This piece holds a small motor and a rotor shaft parallel in one pod of a toy quadcopter. Datum: rotor axis, x outboard, z from the ground.

- Motor: 7 x 20 mm can at x = -9.35, top at z = 24.5, shaft up. It enters from below with a 4.4 mm pinion already on.
- Rotor shaft: 1.46 mm, in two bushes 3 mm outside, 1.5 mm bore, 2 mm long. Its head bears upward at z = 18.05 and the gear's hub ends at z = 25.85; each needs 0.2 mm of float to its bush.
- Gear wheel: 15.4 mm across, underside at z = 26.1.
- Pod: recesses 3.2 mm across, floors at z = 21.3, at (7.5, 0) and (-7, ±10.9), each with a 1.4 mm screw from below. They lie in the tops of wells 4.7 mm across, whose rims at z = 22 carry the frame. At the last two, the recesses' floors carry it too, and the upper shell's bosses press down at z = 23.5.
- Free room: an oval centred on x = -5.3, 28 x 21 mm at z = 16, 33 x 24 mm at z = 22. Each recess also keeps its full width up to z = 23.5, where it cuts into the pod's wall.

Loads: 0.34 N lift, 6.6 mN m, 7,500 rpm without whirl, 1 m falls. 400,000 a year.

Gear centres and a steady shaft decide this piece, so one moulding carries both motor and bushes. PA6 is tough enough for falls, and core pins form the motor's socket and the lower bush's seat.

The socket is 8 mm deep. Three lands at 6.91 mm centre the can, and shallow gaps between them take glue. A lip with a 5 mm hole stops the can and lets the pinion through.

The bushes press into 2.94 mm seats at the two ends of a tower. Their outer faces lie 7.4 mm apart, as far as head and gear allow.

Three spigots of 3.05 mm locate the frame in the recesses. Two belong to eyes, 1.5 mm thick, which the shells clamp; the third has its own screw boss.

Two braces join the tower to the bar between the eyes. They are 5.8 mm deep at the tower and 1.5 mm at the bar, because the bending is greatest at the tower. I estimate first whirl at 11,400 rpm, to be tested.

CAD program (CadQuery, mm):

```python
"""Motor frame. A socket for the motor and a tower for the bushes; three chamfered spigots locate and clock it in the lower shell.
Two are eyes, which the pod's screws clamp between the shells; the third takes a screw of its own."""

import math
import cadquery as cq

SEAM = 23.5                        # the level joint of the two shells
DRAFT = 1
PILOT_D = 1.1
BOSS_D = 3.6
SPIGOT_LONG = 0.6
SPIGOT_CHAMFER = 0.2
RECESS_DEEP = 0.7
FRAME_SPIGOT_D = 3.05
SHELL_CLEAR_D = 1.8
FRAME_SCREW, POD_SCREWS = (7.5, 0), ((-7, 10.9), (-7, -10.9))   # the frame's own screw, and the two that clamp the eyes between the shells
MODULE = 0.3
WHEEL_TEETH = 50
PINION_TEETH = 12
MOTOR_X = -(MODULE * (WHEEL_TEETH + PINION_TEETH) / 2 + 0.05)
MOTOR_D = 7
MOTOR_TOP = 24.5
FRAME_SEAT, FRAME_TOP, FRAME_RIB_TOP, FRAME_RIB_FOOT, FRAME_RIB_W = 22, 25.4, 24.8, 19, 1.1
SOCKET_DEEP, SOCKET_GRIP, SOCKET_LIP_D, TOWER_FOOT, TOWER_D, TOWER_BORE, MOTOR_SOCKET_D = 8, 6.5, 5, 18.5, 4.6, 2.2, 8.5
SOCKET_FOOT = MOTOR_TOP - SOCKET_DEEP
BRACE_ANGLE, BRACE_LONG, BRACE_LEVEL = 128, 10, 1.2   # two braces run from the tower to the bar between the eyes, and end level with it
MOTOR_GRIP = 0.09
BUSH_D = 3
BUSH_LONG = 2
BUSH_PROUD = 0.25
BUSH_GRIP = 0.06
LEAD_IN = 0.3                      # chamfer at the mouth of each pressed seat


def peg(d, z0, z1, at=(0, 0), draft=DRAFT):
    """A round boss or core pin: d across at z0, narrowing toward z1 by draft."""
    if not draft:
        return cq.Workplane("XY", origin=(*at, z0)).circle(d / 2).extrude(z1 - z0)
    return cone(d, d - 2 * abs(z1 - z0) * math.tan(math.radians(draft)), z0, z1, at)


def rib(xs, ys, z0, z1, draft=DRAFT):
    """A rib or a blade of steel: xs by ys at z0, narrowing toward z1 by draft."""
    return (
        cq.Workplane("XY", origin=(sum(xs) / 2, sum(ys) / 2, z0))
        .rect(abs(xs[1] - xs[0]), abs(ys[1] - ys[0]))
        .extrude(z1 - z0, taper=draft)
    )


def cone(d0, d1, z0, z1, at=(0, 0)):
    """A chamfer's or a lead-in's cone: d0 across at z0, d1 at z1."""
    return cq.Workplane(obj=cq.Solid.makeCone(d0 / 2, d1 / 2, abs(z1 - z0), cq.Vector(*at, z0), cq.Vector(0, 0, z1 - z0)))


def spigot(d, z0, z1, at):
    """It hangs from z0, and its chamfered end lies at z1."""
    end = d - 2 * (z0 - z1 - SPIGOT_CHAMFER) * math.tan(math.radians(0.5))
    return cone(d, end, z0, z1 + SPIGOT_CHAMFER, at).union(cone(end, end - 2 * SPIGOT_CHAMFER, z1 + SPIGOT_CHAMFER, z1, at))


motor, (ear_x, ear_y), thick = (MOTOR_X, 0), POD_SCREWS[0], (-FRAME_RIB_W / 2, FRAME_RIB_W / 2)

# deepest at the tower, which it holds upright against the rotor's whirl
root, level = TOWER_D / 2 - 0.3, BRACE_LONG - BRACE_LEVEL
brace = (
    rib((0, BRACE_LONG), thick, FRAME_SEAT, FRAME_RIB_TOP)
    .union(rib((0, BRACE_LONG), thick, FRAME_SEAT, FRAME_RIB_FOOT, 0.5))
    .intersect(
        cq.Workplane("XZ")
        .polyline([(root, FRAME_RIB_FOOT), (level, FRAME_SEAT), (BRACE_LONG, FRAME_SEAT),
                   (BRACE_LONG, SEAM), (level, SEAM), (root, FRAME_RIB_TOP)])
        .close()
        .extrude(FRAME_RIB_W, both=True)
    )
)

# the bar between the eyes
frame = (
    cq.Workplane("XY", origin=(ear_x, 0, FRAME_SEAT))
    .slot2D(2 * ear_y + FRAME_SPIGOT_D, FRAME_SPIGOT_D, 90)
    .extrude(SEAM - FRAME_SEAT)
)
for d, at, foot in (MOTOR_SOCKET_D, motor, SOCKET_FOOT), (TOWER_D, (0, 0), TOWER_FOOT):
    for z in (foot, FRAME_TOP):
        frame = frame.union(peg(d + 0.1, FRAME_SEAT, z, at, 0.5))
frame = (
    frame.union(peg(BOSS_D - 0.1, FRAME_SEAT, FRAME_TOP, FRAME_SCREW))
    .union(spigot(FRAME_SPIGOT_D, FRAME_SEAT, FRAME_SEAT - SPIGOT_LONG, FRAME_SCREW))
)
for at in POD_SCREWS:
    frame = frame.union(spigot(FRAME_SPIGOT_D, FRAME_SEAT, FRAME_SEAT - RECESS_DEEP, at))
frame = (
    frame.union(rib((MOTOR_X, FRAME_SCREW[0]), thick, FRAME_SEAT, FRAME_RIB_TOP))
    .union(rib((MOTOR_X, 0), thick, FRAME_SEAT, FRAME_RIB_FOOT, 0.5))
)
for turn in (BRACE_ANGLE, -BRACE_ANGLE):
    frame = frame.union(brace.rotate((0, 0, 0), (0, 0, 1), turn))

# the motor's socket, open below
frame = (
    frame.copyWorkplane(cq.Workplane(cq.Plane((MOTOR_X, 0, SOCKET_FOOT), (1, 0, 0), (0, 0, -1))))
    .cskHole(MOTOR_D - MOTOR_GRIP, MOTOR_D + 2 * LEAD_IN, 60, MOTOR_TOP - SOCKET_FOOT)
    .cut(peg(MOTOR_D - MOTOR_GRIP + 0.01, MOTOR_TOP - SOCKET_GRIP, SOCKET_FOOT, motor, -0.6))
)
for turn in (0, 120, 240):
    relief = peg(MOTOR_D - 1.4, MOTOR_TOP, SOCKET_FOOT, (0.72, 0), -0.5)
    frame = frame.cut(relief.rotate((0, 0, 0), (0, 0, 1), turn).translate((*motor, 0)))

# the bushes' seats, at both ends of the tower
for z, up in (FRAME_TOP, 1), (TOWER_FOOT, -1):
    frame = (
        frame.copyWorkplane(cq.Workplane(cq.Plane((0, 0, z), (1, 0, 0), (0, 0, up))))
        .cskHole(BUSH_D - BUSH_GRIP, BUSH_D + LEAD_IN, 60, BUSH_LONG - BUSH_PROUD)
    )

frame = (
    frame.cut(peg(SOCKET_LIP_D, FRAME_TOP, MOTOR_TOP, motor, 0))
    .cut(peg(TOWER_BORE, FRAME_TOP, TOWER_FOOT, draft=0.5))
    .cut(peg(PILOT_D, FRAME_TOP, TOWER_FOOT, FRAME_SCREW, 0))
)
for at in POD_SCREWS:
    frame = frame.cut(peg(SHELL_CLEAR_D - 0.05, SEAM, TOWER_FOOT, at, 0))

result = frame
```
